Four of these carry a 25 kg spraying drone on its skids. Each leans 21 degrees from upright. It stands in seats of 20.15 mm bore whose floors are 381 mm apart; the upper seat grips the top 25 mm, the lower one the bottom 22 mm. An M3 screw crosses the lower seat 12 mm above its floor, in the plane of the lean. A collar that carries the tank is clamped round the leg 231 mm above the lower floor. An M3 screw's tip, coming from the side, square to the lean, must fix its height and direction.

In a nose-first landing the skid pushes one leg up with 480 N. The skid's axis is 16 mm below the lower floor, measured along the leg. Mass counts. 1600 a year, and operators replace bent ones.

The worst bending is at the upper seat's mouth, 372 mm up the leg from the skid. The lean makes that a lever of 372 x sin 21° = 133 mm, so 480 N gives 64 N m. A 20 mm tube with a 0.8 mm wall has a section modulus of 223 mm³ and sees 287 MPa. 6061 would yield at about 276; 7075 holds to about 500.

So the leg is plain drawn 7075 tube, sawn to 381 mm, drilled in a jig and anodised. The 3.4 mm cross holes, 12 mm from the lower end, lie where bending is small. The collar's 3.1 mm hole goes through one wall only, on the side. That is the neutral axis of the landing's bending, so the hole costs almost no strength.

The model, in CadQuery:

```python
"""Leg, lying along x from its lower end at x = 0; z points outboard, in the plane of the lean.

TEE_FLOOR, TEE_CROSS_Z and COLLAR_AT are measured along the leg from the skid's axis.
"""

import cadquery as cq

M3_CLEAR = 3.4
PEG_HOLE = 3.1
LEG_D = 20
LEG_WALL = 0.8
LEG_LEN = 381
TEE_FLOOR = 16
TEE_CROSS_Z = 28
COLLAR_AT = 247
LEG_HOLES, LEG_PEG = (TEE_CROSS_Z - TEE_FLOOR,), (COLLAR_AT - TEE_FLOOR, -90)  # the peg lies on the neutral axis of a landing's bending


def peg_place(x, turn):
    """On a tube's axis, z toward the hole for a locating screw."""
    return cq.Plane(cq.Location((x, 0, 0), (turn, 0, 0)))


d = LEG_D
wall = LEG_WALL
length = LEG_LEN
holes = LEG_HOLES
peg = LEG_PEG

tube = cq.Workplane("YZ").circle(d / 2).circle(d / 2 - wall).extrude(length)
screw_holes = (
    cq.Workplane("XY")
    .pushPoints([(x, 0) for x in holes])
    .circle(M3_CLEAR / 2)
    .extrude(d, both=True)
)
peg_hole = cq.Workplane(peg_place(*peg)).circle(PEG_HOLE / 2).extrude(d)

result = tube.cut(screw_holes).cut(peg_hole)
```
